- Closes an adjusting hole in the top of an instrument case against dust. It is pulled out by hand for each adjustment and pushed back.
- Datum: the case's top face, on the hole's axis.
- Hole in rigid ABS: 5.0 mm at the face, narrowing by 0.6° a side down to 3.2 deep, then to 3 mm at 7 deep.
- Above the face it may stand out by up to 3 mm; a fingernail must find an edge.
- It must hold by itself in any position, with no tool and no loose fastening.
- Indoors, 0 to 40 °C.
- 8,000 a year, two for each instrument.

A push-in plug that holds in a smooth hole has to be softer than the hole, so it is moulded in TPE. The shank is 5.2 across at the top, 0.2 over the hole, and that squeeze alone keeps it in.

A solid shank would resist being squeezed. This one is hollow, with a 3 mm bore open at the bottom and about 1.1 of wall, so it gives way. It stops at 3.2, where the hole starts to close in. Over its last 0.6 it tapers to 4.6, to find the hole.

The head is 6.2 across, with a rim 0.4 high for a fingernail, and domes up to 1 mm. There are no undercuts: the tool parts under the head and the shank draws straight out.

The model, in CadQuery:

```python
"""Cap."""

from math import asin, cos, radians, sin, tan
import cadquery as cq

ACCESS_D = 5
DRAFT = 0.6
PLAY = 0.2
CAP_D, CAP_RIM, CAP_H = 6.2, 0.4, 1
CAP_SHANK, CAP_GRIP, CAP_LEAD, CAP_BORE = 3.2, 0.2, 0.6, 3  # a soft hollow shank, larger than its hole

shank, bore, taper = (ACCESS_D + CAP_GRIP) / 2, CAP_BORE / 2, CAP_SHANK * tan(radians(DRAFT))

# the domed top, level at the axis
rim_r, rise = CAP_D / 2 - 0.05, CAP_H - CAP_RIM
dome_r = (rim_r**2 + rise**2) / (2 * rise)
half = asin(rim_r / dome_r) / 2

result = (
    cq.Workplane("XZ")
    .polyline([
        (0, 0), (bore, 0), (bore + PLAY / 2, -CAP_SHANK), (shank - CAP_LEAD / 2, -CAP_SHANK),
        (shank - taper, CAP_LEAD - CAP_SHANK), (shank, 0), (CAP_D / 2, 0), (rim_r, CAP_RIM),
    ])
    .threePointArc((dome_r * sin(half), CAP_H - dome_r * (1 - cos(half))), (0, CAP_H))
    .close()
    .revolve(360, (0, 0, 0), (0, 1, 0))
)
```
